Five wires leave a motor's winding through a window in a cast aluminium wall, and vibration would saw them through on its edges. Design what holds them there.

Datum: the shaft axis, angles counted from x toward y. The window is a curved slot, 13 wide, in a wall 16 thick. Its middle line has radius 94.5, and the centres of its round ends are at 133° and 177°. Three power leads, 7.5 in diameter, pass at 155°, 165° and 175°. Two sensor wires, 1.5 in diameter and 2.5 apart, pass together at 135°. The winding beside it may reach 155 °C. The wires' far ends are still bare when the part goes on, and it is pushed in from one side with no room for screws. We need 400 a year.

It must grip soft wires, hold itself in the window and live beside a winding at 155 °C. Silicone does all three.

The outline follows the window's curve but is 14.4 mm wide for a slot of 13, so it is squeezed by 0.7 mm a side and needs no other hold. The squeeze also tightens it on the leads, whose holes are cut to their own 7.5 mm. Neighbouring holes are 16.5 mm apart, which leaves 9 mm of rubber between them.

The two sensor wires have a hole each, cut to their own 1.5 mm. One shared hole, just wide enough for both at their spacing, would be 4 mm and wouldn't grip them: even if the whole 1.4 mm of squeeze went into closing the hole, 2.6 mm would be left for wires 1.5 mm thick. The two holes are 2.5 mm apart along the window's middle line, which leaves 1 mm of rubber between them.

At 5 mm it is thinner than the 16 mm wall. It can be pushed in fully and keeps the wires in the middle of the window, off both edges. A flat shape of one thickness can be laser-cut from sheet, so 400 a year need no mould. The holes are closed rings, since the part is threaded over the free wire ends.

The part in FreeCAD (millimetres):

```python
"""Lead grommet. Squeezed into the wall's window: it grips all five wires and keeps them off the window's edges."""

import math
import FreeCAD as App
import Part
from FreeCAD import Vector

WINDOW_R = 94.5
WINDOW_FROM = 133
WINDOW_TO = 177
GROMMET_W = 14.4
GROMMET_T = 5
PHASE_ANGLES = (155, 165, 175)
PHASE_D = 7.5
SENSOR_ANGLE = 135
SENSOR_D = 1.5
SENSOR_PLUG = (SENSOR_ANGLE, 2.5)


def polar(radius, angle):
    return Vector(radius * math.cos(math.radians(angle)), radius * math.sin(math.radians(angle)), 0)


def bore(shape, diameter, start, end, places):
    holes = [Part.makeCylinder(diameter / 2, end - start, place + Vector(0, 0, start)) for place in places]
    return shape.cut(holes)


middle = (WINDOW_FROM + WINDOW_TO) / 2
inner_r = WINDOW_R - GROMMET_W / 2
outer_r = WINDOW_R + GROMMET_W / 2

# round ends, centred on the ends of the window's arc
from_tip = polar(WINDOW_R, WINDOW_FROM) + polar(GROMMET_W / 2, WINDOW_FROM - 90)
to_tip = polar(WINDOW_R, WINDOW_TO) + polar(GROMMET_W / 2, WINDOW_TO + 90)

outline = Part.Wire([
    Part.Arc(polar(outer_r, WINDOW_FROM), polar(outer_r, middle), polar(outer_r, WINDOW_TO)).toShape(),
    Part.Arc(polar(outer_r, WINDOW_TO), to_tip, polar(inner_r, WINDOW_TO)).toShape(),
    Part.Arc(polar(inner_r, WINDOW_TO), polar(inner_r, middle), polar(inner_r, WINDOW_FROM)).toShape(),
    Part.Arc(polar(inner_r, WINDOW_FROM), from_tip, polar(outer_r, WINDOW_FROM)).toShape(),
])
grommet = Part.Face(outline).extrude(Vector(0, 0, GROMMET_T))
grommet = bore(grommet, PHASE_D, 0, GROMMET_T, [polar(WINDOW_R, angle) for angle in PHASE_ANGLES])
# a hole for each sensor wire, half their spacing to either side of their angle
grommet = bore(grommet, SENSOR_D, 0, GROMMET_T, [polar(WINDOW_R, SENSOR_ANGLE + side * math.degrees(SENSOR_PLUG[1] / 2 / WINDOW_R)) for side in (-1, 1)])

result = grommet
Part.show(result)
```
